In a servo's gear train, this compound gear takes the motor's motion and passes it on more slowly, turning freely on a fixed, ground 0.6 mm pin at about 16,500 rpm with 0.01 N m at stall. Heights count from its lower end face: the motor's ten-tooth pinion covers 0 to 0.55 mm on an axis 2.7 mm away, and the next wheel, with 31 teeth, lies from 1.75 to 2.55 mm on an axis 3 mm away, both at module 0.15 and 20 degrees, with pinions shifted out and wheels in by 0.35 module. A pad 1.6 mm across supports it at -0.05, a boss limits it at 2.8, and a side wall stands 2.18 mm from its axis. Yearly need: 30,000; our hobs start at module 0.3.

The centre distances settle the teeth: 26 on the wheel and nine on the pinion. The wheel is 4.1 mm across and clears the side wall by about 0.13 mm.

Neither toothing can be hobbed here, so wheel and pinion are moulded as one piece from steel powder, which also saves a joint on a pinion only 1.75 mm across. The bore is sized before case-hardening, with 0.01 mm of play on the pin.

The pinion has just 0.23 mm of steel between bore and tooth root. It needs teeth only at the next wheel, so below that it is a plain shank of 1.8 mm, which is stiffer and easier to fill. At stall its teeth carry 0.01 N m / 0.675 mm = 15 N.

The mould's gate lies in a 0.1 mm deep pocket in the wheel's underside, outside the pad, so that its stub can't rub.

The part in FreeCAD (millimetres):

```python
"""First gear."""

import math

import FreeCAD as App
import Part
from FreeCAD import Vector

LEAD_IN = 0.3
# module, pinion, wheel, z, face, backlash
MESHES = (
    (0.15, 10, 26, 14.35, 0.55, 0.025),
    (0.15, 9, 31, 16.1, 0.8, 0.025),
)
PRESSURE_ANGLE, SHIFT = 20, 0.35  # pinions are shifted out and wheels in, and the backlash comes off the wheels
RUNNING_PLAY = 0.01  # of each gear's sized bore on its ground pin; with the backlash, 0.8 degrees at the output
SHANK = (1.8, 0.95)  # the first gear is plain between its wheel and its pinion
GATE_POCKET, GATE_POCKET_DEEP = (1.2, 0.7), 0.1  # radius and size; it sinks the wheel's gate, clear of its pad
SPINDLE_D, PINION_END_Z = 0.6, 17
PIN_PRESS = 0.005


def polar(radius, degrees):
    return Vector(radius * math.cos(math.radians(degrees)), radius * math.sin(math.radians(degrees)), 0)


def tip_radius(module, teeth, shift):
    return module * (teeth / 2 + 1 + shift)


def spline(points):
    curve = Part.BSplineCurve()
    curve.interpolate(points)
    return curve.toShape()


def toothed(module, teeth, shift, backlash=0):
    """A spur gear, one tooth on +x. Each root is one arc that is tangent to both involute flanks."""
    angle, pitch = math.radians(PRESSURE_ANGLE), 360 / teeth
    base = module * teeth / 2 * math.cos(angle)
    tip = tip_radius(module, teeth, shift)
    root = tip - 2.25 * module
    at_base = (math.pi / 2 + 2 * shift * math.tan(angle) - backlash / module) / teeth + math.tan(angle) - angle

    def flank(radius):
        """Half the tooth's angle and the flank's lean at that radius; inside the base circle the flank is radial."""
        lean = math.acos(min(base / radius, 1))
        return at_base - math.tan(lean) + lean, lean

    # The flank's foot lies where the root arc just reaches the root circle
    foot = root + module / 2
    for _ in range(12):
        half, lean = flank(foot)
        gap = math.pi / teeth - half
        foot += root - foot * (math.cos(gap) - math.sin(gap) * math.tan((math.pi / 2 - gap - lean) / 2))
    radii = [foot + (tip - foot) * share for share in (0, 0.1, 0.2, 0.35, 0.5, 0.75, 1)]
    points = [(r, math.degrees(flank(r)[0])) for r in radii]
    edges = []
    for middle in (tooth * pitch for tooth in range(teeth)):
        rising, falling = ([polar(r, middle + side * half) for r, half in points] for side in (-1, 1))
        next_foot = polar(foot, middle + pitch - points[0][1])
        edges += [
            spline(rising),
            Part.Arc(rising[-1], polar(tip, middle), falling[-1]).toShape(),
            spline(falling[::-1]),
            Part.Arc(falling[0], polar(root, middle + pitch / 2), next_foot).toShape(),
        ]
    return Part.Face(Part.Wire(edges))


module, _, wheel_teeth, bottom, face, backlash = MESHES[0]
pinion_module, pinion_teeth = MESHES[1][:2]
height = PINION_END_Z - bottom
bore = (SPINDLE_D + PIN_PRESS + RUNNING_PLAY) / 2
gate_x, pocket_d = GATE_POCKET
shank_top = face + SHANK[1]

wheel = toothed(module, wheel_teeth, -SHIFT, backlash).extrude(Vector(0, 0, face))
shank = Part.makeCylinder(SHANK[0] / 2, SHANK[1], Vector(0, 0, face))
pinion = toothed(pinion_module, pinion_teeth, SHIFT).extrude(Vector(0, 0, height - shank_top))
pinion.translate(Vector(0, 0, shank_top))

gear = wheel.fuse(shank).fuse(pinion)
gear = gear.cut(Part.makeCylinder(bore, height))
gear = gear.cut(Part.makeCone(bore + LEAD_IN, bore, LEAD_IN))
gear = gear.cut(Part.makeCylinder(pocket_d / 2, GATE_POCKET_DEEP, Vector(gate_x, 0, 0)))

result = gear
Part.show(result)
```
